Behind a mower's front wall, each bumper bar has two plungers, 98 mm apart, that end in 5 mm tails with M3 threads. Tie the two tails together with one part. It has three jobs: keep the plungers together, stop them at rest against the back of their guide block, and there hold down the levers of two microswitches.

With the inner plunger as datum, the levers touch 12 and 68 mm toward the outer one; they're 4 mm wide and press with about 1 N. Each plunger's spring pulls with 6.5 N at rest. When the bar is hit the part moves back 10 mm, and at full stroke only 2.3 mm is left behind the plane of the tail ends before it meets the battery's holder, which stands 58 to 76 mm outward of the inner plunger. Behind the tails themselves there's 5.5 mm, up to the battery. The air is damp. Each mower has four bumpers, so four a year.

Everything it touches lies in one plane, the tail ends and the back of the guide block, so a flat plate does all three jobs. The 2.3 mm of room sets the upper limit on thickness, and I take 1.52 mm.

That's stiff enough: with 1 N in the middle of the 98 mm span, a strip 9 mm wide bends about 0.04 mm, so the switches stay held at rest. The 9 mm also covers the 4 mm levers with 2.5 mm to spare on both sides.

The plate is 112 mm long, 7 mm past each plunger, with 2 mm corners. Two 3.4 mm holes take M3 screws into the tails and allow for small errors in the plungers' spacing. Their pan heads, 2.4 mm high, end 3.9 mm behind the tails, so at full stroke they clear the battery by 1.6 mm.

I have it cut by laser from 304 stainless sheet and tumbled. It needs no bend and no coating, and smooth faces matter where the levers slide.

The model, in OpenSCAD:

```openscad
// Striker.

$fn = 96;

clear_m3 = 3.4;  // clearance hole
plungers = [18, 116];
striker_w = 9;
striker_t = 1.52;
corner_r = 2;
eps = 0.01;

// It joins the tails of a bar's plungers, is their stop at rest, and there holds both switches down.
// x runs outward from the mower's middle, so the inner plunger is at x = 18.
module striker_flat() {
    difference() {
        translate([(plungers[0] + plungers[1]) / 2, 0])
            offset(r = corner_r)
                square([plungers[1] - plungers[0] + 14 - 2 * corner_r, striker_w - 2 * corner_r], center = true);
        for (x = plungers)
            translate([x, 0])
                circle(d = clear_m3);
    }
}

linear_extrude(height = striker_t)
    striker_flat();
```
